This is the lower half of the gearbox that turns a toy's head; 30,000 are needed a year, and a child's twist of 1 N m on the head passes through it into the torso. Datums are the vertical neck axis and the parting plane with the upper half. In that plane, crosswise, lie a motor 28.55 mm in front (20.1 mm wide, 15.1 mm high, 25 mm long, front face 19.5 mm to the left) and a 2 mm worm shaft 29.45 mm behind, turning at 4,000 rpm with a worm 10 mm long. A 2 mm pin for the worm wheel stands 17.45 mm behind the axis, the neck shaft ends in a 10 mm journal, and a contact board lies 10.2 mm below the plane with screws 15.5 mm either side and 14.5 mm behind. The torso offers two screw bosses 12 mm either side, 36.85 mm behind and 19 mm below the plane. It also has two ledges that carry the front of the case, 12 mm either side and 13.3 mm below the plane, which reach back to 35.3 mm in front of the axis. The upper half has three screw bosses, two 14 mm either side and 44.4 mm in front, and one on the middle 39.9 mm behind, each with a tapered peg 4 mm across at its tip that reaches 1.5 mm below the plane.

The twist decides the material. On bosses 24 mm apart, 1 N m is 42 N each, and the screws sit about 6 mm below the floor of the case. On lugs some 8 mm wide and 1.8 mm thick that bends to about 55 MPa, more than ABS stands, so I mould the case in nylon with 30% glass. It also takes the warmth of a fast shaft in a small bearing.

The case is a tray 13.2 mm high with 1.8 mm walls. Because motor and worm shaft lie in the parting plane, they are simply laid in from above: the motor on two ribs cut to its outline, the shaft in half bearings in two more ribs, one on either side of the worm.

The neck journal runs in a boss 5.2 mm long, bored 10.1 mm. A post holds the worm wheel's pin, and two bosses lift the board off the floor. Three ears take screws into the upper half, with tapered sockets that centre it. Two openings in the floor let the leads out.

The part in FreeCAD (millimetres):

```python
"""Neck case.

The neck axis is x = y = 0, with x to the robot's left and y to the rear. Heights count from the ground, so the parting plane lies at z = 130.
"""

import math
import FreeCAD as App
import Part
from FreeCAD import Vector

WALL = 2
THIN_WALL = 1.6
DRAFT = 1  # degrees, on walls
RIB_DRAFT = 0.6  # degrees, on ribs, bosses and core pins
COVE = 0.9
RIB_COVE = 0.5
PLAY = 0.2  # running play between mouldings
PIN_PLAY = 0.04  # round a pin that is shut in at both ends
CLEAR_D = 2.9
SMALL_PILOT_D = 1.7
SMALL_BOSS_D = 4.4
PIN_D = 2
BOARD_T = 1.2
SPIGOT = 1.5
MODULE = 0.5
PINION_TEETH = 10
WORM_WHEEL_TEETH = 36
NECK_GEAR_TEETH = 60
MOTOR_D = 20.1
MOTOR_FLATS = 15.1
MOTOR_L = 25
MOTOR_BOSS_D = 6.1
NECK_BOX_X = 21.3
NECK_BOX_Y = (-41.3, 36.8)
NECK_BOX_Z = 116.8
NECK_SPLIT = 130
NECK_WALL = 1.8
NECK_SCREWS = [(-14, -44.4), (14, -44.4), (0, 39.9)]
NECK_LUG_X = 12
NECK_LUG_Z = 111
NECK_TIP_D = 10
WORM_PITCH_R = 3
WORM_L = 10
WORM_WHEEL_T = 3
WORM_COLLAR = (4, 0.8)
NECK_SPIGOT_D = 4
BELT_SPAN = 58
NECK_BOARD_Z = 119.8
NECK_BOARD_SCREW = (15.5, 14.5)
NECK_LEAD_AT = (-7.5, 11.5)
NECK_BOSS_D = 14.6
WORM_WHEEL_Y = MODULE * (PINION_TEETH + NECK_GEAR_TEETH) / 2 - PLAY / 4  # set close, since the teeth push the neck shaft across its play
WORM_Y = WORM_WHEEL_Y + MODULE * WORM_WHEEL_TEETH / 2 + WORM_PITCH_R
NECK_MOTOR_X, NECK_MOTOR_Y = NECK_BOX_X - NECK_WALL, WORM_Y - BELT_SPAN
NECK_FLOOR = NECK_BOX_Z + NECK_WALL
NECK_BOSS_Z = NECK_BOARD_Z + BOARD_T + 1


def tan(degrees):
    return math.tan(math.radians(degrees))


def blended(post, root, tip, cove=0, nose=0):
    """A post or pocket that stands on the plane z = root, with a fillet round its root (cove) and round its tip (nose)."""
    if nose:
        post = post.makeFillet(nose, [e for e in post.Edges if abs(e.CenterOfMass.z - tip) < 1e-5])
    if cove:
        size = 200
        floor = Part.makeBox(size, size, 5, Vector(-size / 2, -size / 2, root - 5))
        standing = post.fuse(floor)
        edges = [e for e in standing.Edges if abs(e.CenterOfMass.z - root) < 1e-5 and e.Length < size - 1]
        post = standing.makeFillet(cove, edges).cut(floor).Solids[0]
    return post


def peg(at, d, root, tip, draft=RIB_DRAFT, cove=0):
    """A round boss or core pin along z: diameter d at its tip, wider by its draft toward the root."""
    high = abs(tip - root)
    post = Part.makeCone(d / 2 + high * tan(draft), d / 2, high, Vector(*at, root), Vector(0, 0, tip - root))
    return blended(post, root, tip, cove)


def rectangle(xs, ys, z, grow=0, corner=0):
    """A rectangular wire at height z, moved outward by grow, with round corners if corner is given."""
    x0, x1 = min(xs) - grow, max(xs) + grow
    y0, y1 = min(ys) - grow, max(ys) + grow
    if not corner:
        return Part.makePolygon([Vector(x0, y0, z), Vector(x1, y0, z), Vector(x1, y1, z), Vector(x0, y1, z), Vector(x0, y0, z)])
    r = corner + grow
    centres = [(x1 - r, y1 - r), (x0 + r, y1 - r), (x0 + r, y0 + r), (x1 - r, y0 + r)]
    arcs = [Part.makeCircle(r, Vector(x, y, z), Vector(0, 0, 1), 90 * i, 90 * i + 90) for i, (x, y) in enumerate(centres)]
    edges = []
    for arc, following in zip(arcs, arcs[1:] + arcs[:1]):
        edges += [arc, Part.makeLine(arc.Vertexes[-1].Point, following.Vertexes[0].Point)]
    return Part.Wire(edges)


def pad(xs, ys, root, tip, draft=RIB_DRAFT, corner=0, cove=0, nose=0):
    """A rib, block or pocket along z: xs by ys at its tip, wider by its draft toward the root."""
    if draft:
        grow = abs(tip - root) * tan(draft)
        post = Part.makeLoft([rectangle(xs, ys, root, grow, corner), rectangle(xs, ys, tip, 0, corner)], True, True)
    else:
        post = Part.Face(rectangle(xs, ys, root, 0, corner)).extrude(Vector(0, 0, tip - root))
    return blended(post, root, tip, cove, nose)


def bore(at, d, start, end):
    """A straight pin hole along z, which needs no draft."""
    return Part.makeCylinder(d / 2, abs(end - start), Vector(*at, min(start, end)))


def pilot(at, d, mouth, end):
    """A deep hole along z, tapered for its core pin: diameter d half way down."""
    deep = abs(end - mouth)
    return Part.makeCone((d + deep * tan(RIB_DRAFT)) / 2, (d - deep * tan(RIB_DRAFT)) / 2, deep, Vector(*at, mouth), Vector(0, 0, end - mouth))


def lead_in(at, d, face, end, size):
    """The lead-in of a hole of diameter d, which opens at z = face and runs toward end."""
    return Part.makeCone(d / 2 + size, d / 2 - 0.1, size + 0.1, Vector(*at, face), Vector(0, 0, end - face))


def neck_box_fittings(root):
    """What both halves of the neck gearbox have, between the split and the floor or deck at root: the motor's cradle and the worm's bearings."""
    behind = NECK_MOTOR_X - MOTOR_L - 0.15
    motor = Part.makeCylinder(MOTOR_D / 2 + 0.05, 2 * NECK_BOX_X, Vector(-NECK_BOX_X, NECK_MOTOR_Y, NECK_SPLIT), Vector(1, 0, 0))
    flats = MOTOR_FLATS + 0.1
    motor = motor.common(Part.makeBox(2 * NECK_BOX_X, 2 * MOTOR_D, flats, Vector(-NECK_BOX_X, NECK_MOTOR_Y - MOTOR_D, NECK_SPLIT - flats / 2)))
    fittings = []
    for x in (NECK_MOTOR_X - 4, NECK_MOTOR_X - MOTOR_L + 7):
        cradle = pad((x - 0.7, x + 0.7), (NECK_BOX_Y[0] + 1, NECK_MOTOR_Y + MOTOR_D / 2 + 1.1), root, NECK_SPLIT, cove=RIB_COVE)
        fittings += cradle.cut(motor).Solids
    fittings.append(pad((behind - 1.4, behind), (NECK_MOTOR_Y - 4.6, NECK_MOTOR_Y + 4.6), root, NECK_SPLIT, cove=RIB_COVE))
    for side, face in ((1, WORM_L / 2 + WORM_COLLAR[1] + PLAY), (-1, WORM_L / 2 + PLAY)):
        fittings.append(pad((side * face, side * (face + THIN_WALL)), (WORM_Y - 2.6, NECK_BOX_Y[1] - 1), root, NECK_SPLIT, cove=RIB_COVE))
    return fittings


def neck_box_bores():
    return [
        Part.makeCylinder(d / 2, 2.5 * NECK_BOX_X, Vector(-NECK_BOX_X / 2, y, NECK_SPLIT), Vector(1, 0, 0))
        for d, y in ((MOTOR_BOSS_D + 0.1, NECK_MOTOR_Y), (PIN_D + 0.15, WORM_Y))
    ]


def neck_box_room():
    return (-NECK_MOTOR_X, NECK_MOTOR_X), (NECK_BOX_Y[0] + NECK_WALL, NECK_BOX_Y[1] - NECK_WALL)


case = pad((-NECK_BOX_X, NECK_BOX_X), NECK_BOX_Y, NECK_SPLIT, NECK_BOX_Z, corner=3, nose=NECK_WALL + COVE)

for x in (NECK_LUG_X, -NECK_LUG_X):  # lugs, slotted for the screws into the torso
    lug = pad((x - 4, x + 4), (NECK_BOX_Y[1] - NECK_WALL + 0.06, NECK_BOX_Y[1] - 0.1), NECK_FLOOR + COVE, NECK_LUG_Z - 4, draft=0.5)
    case = case.fuse(lug).removeSplitter()
    case = case.cut(Part.makeCylinder(CLEAR_D / 2, 2 * NECK_BOX_Y[1], Vector(x, 0, NECK_LUG_Z), Vector(0, 1, 0)))
    case = case.cut(pad((x - CLEAR_D / 2, x + CLEAR_D / 2), (WORM_Y, 2 * WORM_Y), NECK_LUG_Z - 5, NECK_LUG_Z))

for x, y in NECK_SCREWS:  # ears
    ear = pad((x - 3.4, x + 3.4), (y * 0.8, y + math.copysign(3.4, y)), NECK_SPLIT, NECK_SPLIT - SPIGOT - WALL, corner=3)
    case = case.fuse(ear).removeSplitter()

case = case.cut(pad(*neck_box_room(), NECK_SPLIT, NECK_FLOOR, corner=1.2, nose=COVE))
case = case.fuse(neck_box_fittings(NECK_FLOOR)).removeSplitter()
case = case.cut(neck_box_bores())

for at in NECK_SCREWS:
    case = case.cut(bore(at, CLEAR_D, NECK_SPLIT - SPIGOT - WALL, NECK_SPLIT))
    case = case.cut(peg(at, NECK_SPIGOT_D + 0.04, NECK_SPLIT, NECK_SPLIT - SPIGOT, draft=10))

axis = (0, 0)
case = case.fuse(peg(axis, NECK_BOSS_D, NECK_FLOOR, NECK_BOSS_Z, DRAFT, cove=COVE)).removeSplitter()
case = case.cut(pilot(axis, NECK_TIP_D + 0.1, NECK_BOSS_Z, NECK_BOX_Z))
case = case.cut(lead_in(axis, NECK_TIP_D + 0.1, NECK_BOSS_Z, NECK_BOX_Z, 0.6))

at = (0, WORM_WHEEL_Y)
case = case.fuse(peg(at, PIN_D + 2.4, NECK_FLOOR, NECK_SPLIT - WORM_WHEEL_T / 2 - 0.1, cove=RIB_COVE)).removeSplitter()
case = case.cut(bore(at, PIN_D + PIN_PLAY, NECK_BOARD_Z + 1, NECK_SPLIT))
case = case.cut(peg(at, PIN_D + 0.1, NECK_SPLIT, NECK_BOARD_Z + 5))  # leads the pin to its seat

for side in (1, -1):
    at = (side * NECK_BOARD_SCREW[0], NECK_BOARD_SCREW[1])
    case = case.fuse(peg(at, SMALL_BOSS_D, NECK_FLOOR, NECK_BOARD_Z)).removeSplitter()
    case = case.fuse(peg(at, SMALL_BOSS_D, NECK_BOX_Z, NECK_BOX_Z - 4.2, DRAFT)).removeSplitter()
    case = case.cut(pilot(at, SMALL_PILOT_D, NECK_BOARD_Z, NECK_BOX_Z - 3))

# ways for the leads of contact board and motor
x, y = NECK_LEAD_AT
case = case.cut(pad((x - 5.4, x + 5.4), (y - 1.8, y + 1.8), NECK_BOX_Z, NECK_FLOOR, draft=0, corner=1))
case = case.cut(bore((-NECK_LUG_X - 2, NECK_MOTOR_Y), 6, NECK_BOX_Z, NECK_FLOOR))

result = case.removeSplitter()
Part.show(result)
```
